In a small toy's gearbox, the last gear must drive the axle but let go when a child holds the wheels.

- It is driven by a nylon pinion: module 0.5, 20°, 10 teeth, profile shift +0.3, at 9.5 mm centre distance. The reduction is 2.8:1. The pinion is 5 mm long, and ends 0.1 mm short of the gear's face on the spring's side.
- It sits on a nylon collar fixed to the axle. The collar's hub is 4.2 mm across at its root, and the gear may turn on it.
- The collar's face has six radial ridges from 3.2 to 5 mm radius. They are 0.7 mm high with 45° flanks, and 0.6 mm wide on top.
- A coil spring, 5.8 mm outside, presses on the gear's other face with 5.1 N.
- Normal torque is 13 mN m at 400 rpm; slip comes at about 35 mN m.
- Greased, in a closed case. Quantity: 100,000 a year.

Acetal runs well against both nylon neighbours, and one moulding can hold teeth, bearing and clutch face.

The ratio asks for 28 teeth. With a profile shift of -0.3 against the pinion's +0.3, the centre distance stays at 0.5 × 38 / 2 = 9.5 mm. The face is 2.5 mm wide. At slip the teeth carry 35 / 7 = 5 N. The gear then slides 0.7 mm towards the spring, which leaves 2.5 - 0.1 - 0.7 = 1.7 mm of its face in mesh. A tooth is 0.74 mm thick at its root, and a load at its tip acts 1.04 mm above that: 6 × 5 × 1.04 / (1.7 × 0.74²) = about 34 MPa, roughly half of acetal's yield of some 65 MPa.

The bore is 4.3 mm, so the gear turns freely on the hub. Six notches in one face take the ridges. They are 0.35 mm longer than the ridges at each end, so only the sloping flanks touch, and they and the spring set the slip torque. The other face stays flat for the spring.

All of it lies in one mould half, which keeps teeth, bore and notches true to each other.

The model, in CadQuery:

```python
"""Drive gear."""

import math
import cadquery as cq

SHIFT, MODULE, BACKLASH = 0.3, 0.5, 0.1
DRIVE_GEAR = 28
GEAR_T = 2.5
SHAFT_D = 2
BEARING = 2.1
COLLAR_HUB = 4.2
CLUTCH_TEETH = 6
RIDGE_R, NOTCH_OVER = (3.2, 5), 0.35  # the notches are longer at both ends, so that only the flanks bear


def teeth(count, shift):
    """An involute gear of 20 degrees, with a tooth on x."""
    pitch, angle = MODULE * count / 2, math.radians(20)
    base, tip, root = pitch * math.cos(angle), pitch + MODULE * (1 + shift), pitch - MODULE * (1.25 - shift)
    middle = (base + tip) / 2

    def involute(r):
        a = math.acos(min(base / r, 1))
        return math.tan(a) - a

    def half(r):
        thickness = MODULE * (math.pi / 2 + 2 * shift * math.tan(angle)) - BACKLASH / 2
        return math.degrees(thickness / 2 / pitch + involute(pitch) - involute(r))

    def at(r, turn):
        return r * math.cos(math.radians(turn)), r * math.sin(math.radians(turn))

    outline = cq.Workplane("XY").moveTo(*at(root, -half(base)))
    for k in range(count):
        turn = k * 360 / count
        outline = (
            outline.lineTo(*at(base, turn - half(base)))
            .threePointArc(at(middle, turn - half(middle)), at(tip, turn - half(tip)))
            .lineTo(*at(tip, turn + half(tip)))
            .threePointArc(at(middle, turn + half(middle)), at(base, turn + half(base)))
            .lineTo(*at(root, turn + half(base)))
        )
        if k < count - 1:
            outline = outline.lineTo(*at(root, turn + 360 / count - half(base)))
    return outline.close()


def clutch_teeth(z, more=0.0, longer=0.0):
    """Ridges with 45 degree flanks, which ride out of their notches when a wheel is held."""
    ridge = (
        cq.Workplane("YZ", origin=(RIDGE_R[0] - longer, 0, 0))
        .polyline([(-1.2 - more, z + 0.2), (-0.3 - more, z - 0.7 - more), (0.3 + more, z - 0.7 - more), (1.2 + more, z + 0.2)])
        .close()
        .extrude(RIDGE_R[1] - RIDGE_R[0] + 2 * longer)
    )
    return [ridge.rotate((0, 0, 0), (0, 0, 1), k * 360 / CLUTCH_TEETH) for k in range(CLUTCH_TEETH)]


gear = (
    teeth(DRIVE_GEAR, -SHIFT)
    .extrude(GEAR_T)
    .faces(">Z")
    .workplane(origin=(0, 0, 0))
    .hole(COLLAR_HUB + BEARING - SHAFT_D)
)
for notch in clutch_teeth(GEAR_T, 0.05, NOTCH_OVER):
    gear = gear.cut(notch)

result = gear
```
